- Hollow shaft of a small robot motor, up to 5,670 rpm and 0.7 N m. Datum: the face between motor and reducer; minus is the motor side.
- Bearings 25 x 37 x 7 mm at -11 to -4 mm and -38.5 to -31.5 mm. The rear one fixes the shaft both ways against about 36 N.
- Magnet rotor, 28 mm bore, bonded on at -24 to -16 mm.
- Wave generator at 3 to 9 mm: 24 mm bore with a flat 11.4 mm from the centre, set in retaining compound.
- Rubber seal lips run on 24 mm at the datum and on 22 mm at 15 to 19 mm. The second is pushed on blind.
- Brake disc behind -40 mm, with the same flatted bore, and an encoder hub that butts on the shaft's end at -62 mm.
- A tube, 18.5 mm outside, passes through and turns slowly with the joint.
- One per arm, 1,500 a year.

The torque is tiny, so the tube inside and the seals outside set the sizes. I bore the shaft 19.5 mm, 0.5 mm clear of the tube all round. Under the 22 mm seal 1.25 mm of wall remains.

It is turned from 42CrMo4 bar, 81.5 mm long. The diameters step down from a 30 mm collar, so the rotor goes on from the rear and stops against the collar, and each bearing meets a 27 mm shoulder. A ring groove behind the rear bearing holds the shaft the other way.

Two flats, 0.6 mm deep, key the wave generator and drive the brake disc. The generator's torque goes through its retaining compound, which at 5 MPa holds over 20 N m without play. The front flat ends at 3 mm, so the wave generator butts there, and a second groove takes the ring ahead of it.

At 5,670 rpm a lip on 24 mm runs at 7.1 m/s, so the nose is induction hardened and ground. Its last 2 mm form a cone that loses 0.7 mm of radius, which opens the blind seal's lip.

The part in FreeCAD (millimetres):

```python
"""Small motor shaft."""

import FreeCAD as App
import Part
from FreeCAD import Vector

X, Z = Vector(1, 0, 0), Vector(0, 0, 1)


class FLAT_20:
    length, plate, cam = 26, 11, 6


PILOT = 2
CUP_MOUTH = 3


class SMALL:
    gear = FLAT_20
    stack, rotor, bore, flat, brake = 8, 28, 19.5, 0.6, 16
    bearing, seal, tip_seal = (25, 37, 7), (24, 32, 4), (22, 28, 4)


class MOTOR:
    front, stack, winding, shield, lip = -11, -16, 4, 9, 1.5


class SEAL_CONE:  # on a motor shaft's tip, which enters the output seal against its lip
    depth, length = 0.7, 2


class SNAP_RING:
    groove, depth, land = 1.1, 0.5, 1.4


class HUB:
    gap, socket = 1, 5


def case_end(m):
    return MOTOR.stack - m.stack - MOTOR.winding - 1 - PILOT


def rear_seat(m):
    """The shoulder of the fixed bearing in the end shield."""
    return case_end(m) - MOTOR.shield + MOTOR.lip


def brake_back(m):
    return case_end(m) - MOTOR.shield - m.brake


def shaft_end(m):
    return brake_back(m) - HUB.gap - HUB.socket


def turn(profile):
    """Revolves (radius, z) points about z."""
    points = [Vector(r, 0, z) for r, z in profile]
    section = Part.Face(Part.makePolygon(points + points[:1]))
    return section.revolve(Vector(0, 0, 0), Z, 360)


def stepped(start, outside, inside, edge):
    """The section of a turned piece from z = start: steps of (diameter, up to z), every outer corner chamfered."""
    def stairs(steps):
        starts = [start] + [z for _, z in steps]
        return [(d / 2, z) for (d, end), begin in zip(steps, starts) for z in (begin, end)]
    corners = [Vector(r, z, 0) for r, z in stairs(outside) + stairs(inside)[::-1]]
    profile = []
    for before, here, after in zip(corners[-1:] + corners, corners, corners[1:] + corners):
        a, b = here - before, after - here
        outer = a.cross(b).z > 0
        profile += [here - a.normalize() * edge, here + b.normalize() * edge] if outer else [here]
    return [(p.x, p.y) for p in profile]


def sleeve(bore, d, start, end):
    base = Z * start
    return Part.makeCylinder(d / 2, end - start, base).cut(Part.makeCylinder(bore / 2, end - start, base))


def generator_seat_end(m):
    return generator_end(m.gear) + SNAP_RING.groove + SNAP_RING.land


def motor_shaft_profile(m):
    journal, shoulder, width, rear = m.bearing[0] + 0.01, m.bearing[0] + 2, m.bearing[2], rear_seat(m)
    land, tip = m.tip_seal[0], cup_floor(m.gear) + m.tip_seal[2] + 0.5
    profile = stepped(shaft_end(m),
                      [(m.seal[0] - 0.02, rear), (journal, rear + width), (shoulder, rear + width + 1.5), (m.rotor - 0.03, MOTOR.stack),
                       (m.rotor + 2, MOTOR.front - 1), (shoulder, MOTOR.front), (journal, MOTOR.front + width),
                       (m.seal[0] - 0.02, generator_seat_end(m)), (land, tip)], [(m.bore, tip)], 0.2)
    return [*profile[:-6], (land / 2, tip - SEAL_CONE.length), (land / 2 - SEAL_CONE.depth, tip), *profile[-4:]]


def shaft_flats(m):
    """From z to z: for the wave generator, which butts on the flat's end, and for the brake disc and the hub."""
    return [(CUP_MOUTH, generator_seat_end(m)), (shaft_end(m), case_end(m) - MOTOR.shield)]


def shaft_grooves(m):
    """Bottom diameter and start: behind the rear bearing and ahead of the wave generator."""
    return [(m.seal[0] - 2 * SNAP_RING.depth, z) for z in (rear_seat(m) - SNAP_RING.groove, generator_end(m.gear))]


def generator_end(g):
    return CUP_MOUTH + g.cam


def cup_floor(g):
    return g.length - g.plate


m = SMALL

shaft = turn(motor_shaft_profile(m))
for d, z in shaft_grooves(m):
    shaft = shaft.cut(sleeve(d, m.rotor, z, z + SNAP_RING.groove))
for start, end in shaft_flats(m):
    corner = X * (m.seal[0] / 2 - m.flat) + Vector(0, -m.rotor / 2, start)
    shaft = shaft.cut(Part.makeBox(5, m.rotor, end - start, corner))

result = shaft.removeSplitter()
Part.show(result)
```
